Two sheet covers meet edge to edge on each side of a robot's chassis, and something has to hold their edges level with each other. That small part is yours; there are two seams per robot, so 240 pieces a year.

The covers are 2 mm steel with flat outer faces. The seam is vertical, 1 mm wide and 199.5 mm high. Take its lower end as datum. Each cover has one M4 thread, 15 mm from the middle of the seam and 88.5 mm up. The part lies on the outside, in full view, where clothing and hands brush past. It comes off whenever the covers do. Loads are only those of a hand or knee pushing one cover's edge inward.

A flat plate across the seam is enough, because the covers are already flat there. It is 46 mm wide, which leaves 5.75 mm of metal outside each Ø4.5 screw hole. It is 110 mm high, so it backs both edges for 55 mm above and below the screws. The seam stays visible beyond that, which is acceptable since the plate is there to align the covers and not to seal them.

Sheet of 1.5 mm stands little proud of the cover. The corners have R3, and tumbling takes the sharpness off the laser-cut edges, so nothing snags. The holes' 0.5 mm of clearance takes up small errors in the seam. DC01 is powder coated to match the covers.

The model, in CadQuery:

```python
"""Seam plate. The origin is the middle of its back face, on the middle of the seam and 88.5 mm above the seam's lower end; y runs up the seam and z out of the covers."""

import cadquery as cq

CLEAR = {2.5: 2.9, 3: 3.4, 4: 4.5, 5: 5.5, 6: 6.6, 8: 9, 10: 11}
HATCH_W = 46
HATCH_H = 110
HATCH_T = 1.5
HATCH_SCREW_X = 15

hatch = (
    cq.Workplane("XY")
    .box(HATCH_W, HATCH_H, HATCH_T, centered=(True, True, False))
    .edges("|Z")
    .fillet(3)
    .faces(">Z")
    .workplane(origin=(0, 0, HATCH_T))
    .pushPoints([(i * HATCH_SCREW_X, 0) for i in (-1, 1)])
    .hole(CLEAR[4])
)

result = hatch
```
